A floor robot sucks dust through a slot in its flat belly, and a rubber lip behind the slot herds the dust in. We need the part that clamps this lip to the belly and lets a service bench change it. Measured from the robot's centre on the floor (y forward, z up), the belly is at z 10 and the slot covers x ±35.3, y 22.6 to 36.4. The lip is a 1.2 mm blade along y 21.6 between x ±33.7, then runs forward and outward at 44° on both sides. Its foot reaches 3 mm behind the blade's front face and is 0.95 mm thick, with two ears that have 2 mm holes at (±14.7, 16). The belly has pilot holes for 2.2 mm tapping screws at (0, 15.4), (±29.4, 15.4) and (±49.2, 30), and a moulding scar at (22, 14). Stay 5 mm off the floor, as it slides over sills. 100,000 a year.

The part has to press evenly on a thin rubber foot and survive sills, so it is a flat ABS bar, 3 mm thick, that follows the lip's V on its front side. ABS is tough enough for knocks and moulds cheaply at this volume.

The rebate for the foot is 0.8 mm deep. The foot is 0.95 mm, so tightening the screws squeezes it by 0.15 mm along its whole length. Two 2 mm pegs pass through the ears and stop the lip from pulling out forward.

The outer sides slope by 3°, which also releases the part from the mould. A 6 mm pocket clears the scar, so the frame lies flat. The screw heads sit in recesses 1 mm deep, which leave 2 mm of plastic under them, or 1.2 mm where the outer two overlap the rebate. The 1.8 mm heads then stand 0.8 mm proud, 6.2 mm over the floor.

The part in build123d (millimetres):

```python
"""Inlet frame."""

from math import atan2, degrees, hypot, radians, tan
from build123d import *

DRAFT = 1.0
CLEAR = 2.4
HEAD_ROOM = 4.7
BELLY = 10
FRAME_X, FRAME_Y, FRAME_T = (39, 54), (9, 25.4, 38), 3
INLET_SCREWS = [(-49.2, 30), (-29.4, 15.4), (0, 15.4), (29.4, 15.4), (49.2, 30)]
LIP_CORNER = (33.7, 21.6)
LIP_ANGLE = 44
LIP_T = 1.2
LIP_FOOT, LIP_PEGS = 3, [(-14.7, 16), (14.7, 16)]
SPRUE_AT = (22, 14)  # the chassis' gate, under a pocket of the inlet frame


def outline(*corners):
    """A polygon through (x, y) corners; a third number rounds that corner."""
    with BuildSketch() as sketch:
        Polygon(*[c[:2] for c in corners], align=None)
        for x, y, radius in [c for c in corners if len(c) == 3]:
            fillet(sketch.vertices().sort_by_distance((x, y, 0))[0], radius)
    return sketch.sketch


def slab(x0, x1, y0, y1, radius=0):
    with BuildSketch() as sketch, Locations(((x0 + x1) / 2, (y0 + y1) / 2)):
        if radius:
            RectangleRounded(abs(x1 - x0), abs(y1 - y0), radius)
        else:
            Rectangle(abs(x1 - x0), abs(y1 - y0))
    return sketch.sketch


def discs(diameter, *points):
    with BuildSketch() as sketch, Locations(*[p[:2] for p in points] or [(0, 0)]):
        Circle(diameter / 2)
    return sketch.sketch


def link(a, b, width):
    """A bar with round ends from a to b."""
    with BuildSketch() as sketch, Locations(((a[0] + b[0]) / 2, (a[1] + b[1]) / 2)):
        SlotCenterToCenter(hypot(b[0] - a[0], b[1] - a[1]), width, rotation=degrees(atan2(b[1] - a[1], b[0] - a[0])))
    return sketch.sketch


def gathered(plans):
    with BuildSketch() as sketch:
        add(list(plans))
    return sketch.sketch


def rise(plan, start, end, lean=DRAFT, mode=Mode.ADD, on=Plane.XY):
    """Extrudes a plan from height start to height end; its sides lean in by the draft angle on the way."""
    base, way = on.offset(start), on.z_dir * (1 if end > start else -1)
    bodies = extrude(base * plan, abs(end - start), dir=way, mode=Mode.PRIVATE).solids()
    if lean:
        sides = [[f for f in body.faces() if abs(f.normal_at().dot(way)) < 0.01] for body in bodies]
        bodies = [body.draft(faces, Plane(base.origin, z_dir=way), lean) for body, faces in zip(bodies, sides)]
    add(list(bodies), mode=mode)


def sink(plan, start, end, lean=DRAFT, on=Plane.XY):
    """A pocket or hole, cut from height start to height end."""
    rise(plan, start, end, lean, Mode.SUBTRACT, on)


def behind_lip(by):
    """All that lies behind the inlet lip's V, moved back by so much."""
    x, y = LIP_CORNER[0] + by * tan(radians(LIP_ANGLE / 2)), LIP_CORNER[1] - by
    wing = (x + 40, y + 40 * tan(radians(LIP_ANGLE)))
    return outline((-x, y), (x, y), wing, (wing[0], 0), (-wing[0], 0), (-wing[0], wing[1]))


def frame_plan(front):
    left = [(FRAME_X[0], FRAME_Y[0], 1.5), (FRAME_X[1], FRAME_Y[1], 3), (FRAME_X[1], front)]
    return outline(*left, *[(-x, *rest) for x, *rest in reversed(left)])


def lip_ears(grow=0):
    return gathered(link((x, y), (x, LIP_CORNER[1] - 2), 6 + 2 * grow) for x, y in LIP_PEGS) & behind_lip(LIP_FOOT - 1)


with BuildPart() as part:
    rise(frame_plan(FRAME_Y[2]) & behind_lip(LIP_T + 0.05), BELLY, BELLY - FRAME_T, 3)
    sink(slab(-60, 60, 1, 45) - behind_lip(LIP_FOOT + 0.1) + lip_ears(0.15) + discs(6, SPRUE_AT) - discs(2, *LIP_PEGS), BELLY + 1, BELLY - 0.8, 0)  # rebate and pegs for the lip's foot
    sink(discs(HEAD_ROOM, *INLET_SCREWS), BELLY - FRAME_T - 1, BELLY - FRAME_T + 1, 0)
    sink(discs(CLEAR, *INLET_SCREWS), BELLY - FRAME_T, BELLY + 1, 0)

result = part.part
```
